Under the transformer's cover, each 400 V terminal stem is pulled up against a steel plate by a strong spring. Something has to stand between the two that insulates and carries the force.

Take the plate's underside as zero. The stem is 48 mm in diameter and passes through a 90 mm hole in the plate. It has a collar, 80 mm across, whose upper face is at -40. Soft pads, 2 mm thick and 110 mm across, lie against the plate and on the collar. Both are holed for the stem, and the collar's pad has notches that let the oil in past the collar. The spring pulls with 36 kN for the life of the unit, so the piece mustn't creep. Oil at 100 °C surrounds it and has to pass up along the stem. Keep at least 25 mm of insulation between collar and plate.

Three in each of 200 transformers a year.

36 kN for decades in hot oil rules out anything that creeps, so I choose porcelain. It is a plain ring, turned, glazed and fired.

The two pads leave 36 of the 40 mm, and that is the height. It is more than the 25 mm of insulation asked for. The bore is 50, so oil can rise through 1 mm all round the stem. The outside is 116, which covers the 110 pads with 3 mm to spare for rounded edges of R3, where porcelain would otherwise chip.

The force comes in under the 80 mm collar and goes out beyond the 90 mm hole, so the ring is bent as well as pressed. The mean radii of the two contacts are 32.5 and 50. The moment on a cut through the ring is 36,000 × 17.5 / 2π = 100,000 N mm. On a section 33 wide and 36 high that makes about 14 MPa as a mean across the width. The ring is thick for its bore, so the stress rises toward the bore and peaks at its upper edge: 6 × 100,000 / (36² × 25 × ln(58 / 25)) = 22 MPa. Plain glazed electrical porcelain bears about 60 MPa in bending, so the ring holds, and the full height is what keeps the stress so low.

CAD program (FreeCAD, mm):

```python
"""LV inner porcelain. Its lower face is at z = 0, 38 below the plate's underside; z points up."""

import FreeCAD as App
import Part
from FreeCAD import Vector

LV_STEM = 48
LV_RING_D = 116
LV_RING_H = 36

ring = Part.makeCylinder(LV_RING_D / 2, LV_RING_H)
rims = [e for e in ring.Edges if isinstance(e.Curve, Part.Circle)]
ring = ring.makeFillet(3, rims)
bore = Part.makeCylinder((LV_STEM + 2) / 2, LV_RING_H, Vector(0, 0, 0))

result = ring.cut(bore)
Part.show(result)
```
